An oblong piston in a small air gripper needs a seal that holds pressure from one side and drags little, because only a light spring returns it. Sizes in mm.

- Bore: 21.5 x 12 with full round ends, polished and hard anodised.
- Groove in the piston: floor 16.7 x 7.2, also with full round ends; 3.2 wide along the stroke.
- Fitting: the seal goes over a one-piece head of 21.35 x 11.85. It then enters the bore through a lead-in that opens by 0.5 on each side.
- The piston can stand 0.075 off centre.
- Pressure: 0.4 to 0.5 MPa from the head side, open air behind.
- Motion: 5.1 stroke, greased, two million cycles.
- Return force at the piston: 10 N at its weakest.
- Surroundings: 10 to 60 °C, filtered air.
- Quantity: 1,200 a year.

Low drag and pressure from one side point to a U-shaped lip seal: the air spreads the lips, so they need little squeeze at rest. The section is 2.7 mm over the free lips in a 2.4 mm gland, which is 11%. I estimate 3 to 5 N of drag, to be tested against the 10 N return.

The ring is moulded to the oblong, because a stretched round one would not press evenly on the straight flanks. Its height of 2.8 mm leaves 0.4 mm free in the groove.

NBR suits greased air at 60 °C and stretches over the head. The inner lip grows from 40.7 to 56.2 mm round, or 38%.

Pushed against the groove's floor and off centre, the outer lip stands 2 x 0.15 + 0.075 = 0.38 mm outside the bore, within the 0.5 mm lead-in. Its nose is chamfered to help it enter. The two-part mould is split at the lips' end face, so no flash crosses a sealing edge.

The part in CadQuery (millimetres):

```python
"""Piston seal. A U-cup as moulded: its lips, at z = 0, face the air and stand proud of bore and groove. Each has a chamfered nose."""

import cadquery as cq

BORE_L = 21.5
BORE_H = 12
STRAIGHT = (BORE_L - BORE_H) / 2  # from its middle to the centre of each round end
GROOVE_DEPTH = 2.4
SEAL_T, SEAL_HEEL = 2.8, 2.2  # height, and width of its back
HOLLOW_DEPTH, HOLLOW_W = 1.9, 0.5  # the U between the lips, and its floor
LIP_T = 0.85
LIP_PRELOAD = 0.15  # each lip stands so far proud when free: 11% squeeze in all

fitted = GROOVE_DEPTH / 2
lip = fitted + LIP_PRELOAD
half = [(SEAL_HEEL / 2, SEAL_T), (SEAL_HEEL / 2, HOLLOW_DEPTH), (lip, LIP_PRELOAD), (fitted, 0), (lip - LIP_T, 0), (HOLLOW_W / 2, HOLLOW_DEPTH)]
section = cq.Sketch().polygon([*half[::-1], *[(-x, y) for x, y in half], half[-1]])

mid_r = (BORE_H - GROOVE_DEPTH) / 2
plane = cq.Workplane("YZ", origin=(STRAIGHT, mid_r, 0))
round_end = plane.placeSketch(section).revolve(180, (-mid_r, 0, 0), (-mid_r, -1, 0))
side = plane.placeSketch(section).extrude(-2 * STRAIGHT)

seal = round_end.union(side)
seal = seal.union(seal.rotate((0, 0, 0), (0, 0, 1), 180))

result = seal
```
